- Brings current into the turning head of a lighted mirror, on its tilt axis.
- Datum: the pivot's parting face, z = 0; z runs outward, away from the head.
- Holder: a nylon bushing that turns with the head. It has a 2.92 mm hole from z = −6.6 to −0.5, then a 6 mm recess to z = 3. The pin goes in from outside, with its leads already soldered on.
- Mating contact: a fixed brass cup with a 3.2 mm bore that ends in a 118° cone, whose point is at z = 3.25. It presses inward with 5 N, and its rim reaches z = 1.3. The cup can follow the pin by 0.8 mm.
- Leads: two, 1.2 mm over insulation, from the inner end.
- Free space inside the head to z = −12.
- 0.31 A, unlimited turning, greased.
- 100,000 needed a year.

A headed shape with a round nose is quick to make by cold heading, so the pin is C260 brass, knurled and nickel-plated.

The shank is 3 mm across and grips the 2.92 mm hole by its knurl. Two leads side by side measure 2.4 mm, so they pass through the hole ahead of the pin.

The nose is a ball with its tip at z = 3. It touches the cone on a ring only 1.5 mm across, which keeps rubbing and friction torque small.

A 5.4 × 1 mm collar sits on the floor of the recess, so the cup's 5 N cannot push the pin inward. Its top stays 0.8 mm short of the cup's rim.

The tail stands 2.9 mm out of the bushing. A hole of 1.5 × 2.5 mm in its end takes both stripped leads for soldering.

The model, in OpenSCAD:

```openscad
// Pivot pin.

$fn = 96;

CHAMFER = 0.3;
JOURNAL_L = 3;
RECESS_Z = -0.5;
PIN_D = 3;
PIN_TIP = JOURNAL_L;
PIN_TAIL = -9.5;
COLLAR_D = 5.4;
COLLAR_T = 1;
SOLDER_D = 1.5;  // hole in the tail for the leads
SOLDER_L = 2.5;

r = PIN_D / 2;
hole = SOLDER_D / 2;
rim = COLLAR_D / 2;
top = RECESS_Z + COLLAR_T;
tip_r = r - 0.02;

// quarter circle, counterclockwise from angle start
function quarter(centre, radius, start) =
    let (steps = $fn / 4)
    [for (i = [0 : steps])
        let (a = start + 90 * i / steps)
        centre + radius * [cos(a), sin(a)]];

rotate_extrude()
    polygon(concat(
        [
            [0, PIN_TAIL + SOLDER_L],
            [hole, PIN_TAIL + SOLDER_L],
            [hole, PIN_TAIL]
        ],
        quarter([r - CHAMFER, PIN_TAIL + CHAMFER], CHAMFER, -90),
        [[r, RECESS_Z]],
        quarter([rim - CHAMFER, RECESS_Z + CHAMFER], CHAMFER, -90),
        quarter([rim - CHAMFER, top - CHAMFER], CHAMFER, 0),
        [[r, top]],
        quarter([r - tip_r, PIN_TIP - tip_r], tip_r, 0),
        [[0, PIN_TIP]]
    ));
```
